A lithium battery of 1.3 kg lies flat in the electronics box of a pool robot, held down by a ribbed clamp plate of 2.5 mm ASA on four screws. Something has to take up the tolerance between the pack and the moulded floor, so that it neither rattles nor is crushed when the parcel is dropped. The pack is 72 × 224 mm underneath. With the clamp screwed home the gap to the floor is 2 mm. Low ribs on the floor fence in an area of 72.8 × 224.4 mm. The place is dry and warms up during charging. 60,000 a year.

The gap is set by two mouldings and a soft pack, so the pad must be springy. I use soft open-cell polyurethane foam sheet, 3 mm thick; in this dry place it needs no closed cells. In the 2 mm gap it is squeezed by a third, which keeps the pack against its clamp and still leaves some travel for a drop. The grade should take about 5 kPa for that squeeze: 5 kPa × 0.0161 m² = 80 N, or 20 N on each clamp screw. Closed-cell rubber foam takes some 30 kPa, and its push of nearly 500 N would bow the warm plastic clamp in time.

It covers the pack's whole footprint, 72 × 224 mm. The pack's weight then spreads to 12.8 N / 0.0161 m² = 0.8 kPa, too little to flatten the foam.

The corners are rounded by 5 mm. The ribs keep the pad in place with a few tenths to spare, so it needs no adhesive and no holes. A plain outline is cut from sheet with a steel-rule die, far cheaper than a moulded cushion. How the foam takes an 800 mm drop is to be tested.

The part in build123d (millimetres):

```python
"""Battery pad."""

import math
from build123d import *

BATTERY_SIZE = (72, 224, 40)


def spot(axis, u, v, level):
    """The point (u, v) of a sketch across that axis: (x, y) across z, (x, z) across y, (y, z) across x."""
    return Vector({"x": (level, u, v), "y": (u, level, v), "z": (u, v, level)}[axis])


def rect(u0, u1, v0, v1, r=0):
    return [(u0, v0, r), (u1, v0, r), (u1, v1, r), (u0, v1, r)]


def centred(u, v, length, width, r=0):
    return rect(u - length / 2, u + length / 2, v - width / 2, v + width / 2, r)


def sketch(corners, axis="z", level=0, grow=0):
    """A face through corners (u, v) or (u, v, radius), offset outward by grow."""
    points = [Vector(c[0], c[1]) for c in corners]
    hand = math.copysign(1, sum(a.cross(b).Z for a, b in zip(points, points[1:] + points[:1])))
    bends = []
    for k, corner in enumerate(corners):
        a, b = (points[k] - points[k - 1]).normalized(), (points[(k + 1) % len(points)] - points[k]).normalized()
        turn = math.atan2(a.cross(b).Z, a.dot(b)) * hand
        tip = points[k] + Vector(a.Y + b.Y, -a.X - b.X) * (hand * grow / (1 + a.dot(b)))
        r = max(corner[2] + grow * math.copysign(1, turn), 0.3) if corner[2:] and corner[2] else 0
        run = r * math.tan(abs(turn) / 2)
        bend = [tip - a * run, tip + (b - a).normalized() * (math.hypot(r, run) - r), tip + b * run] if r else [tip]
        bends.append([spot(axis, p.X, p.Y, level) for p in bend])
    edges = []
    for bend, following in zip(bends, bends[1:] + bends[:1]):
        edges += [Edge.make_three_point_arc(*bend)] if len(bend) == 3 else []
        edges += [Edge.make_line(bend[-1], following[0])] if (bend[-1] - following[0]).length > 1e-6 else []
    return Face(Wire(edges))


BATTERY_PAD, PAD_THICK = centred(0, 0, *BATTERY_SIZE[:2], 5), 3

with BuildPart() as pad:
    extrude(sketch(BATTERY_PAD), PAD_THICK, dir=(0, 0, 1))

result = pad.part
```
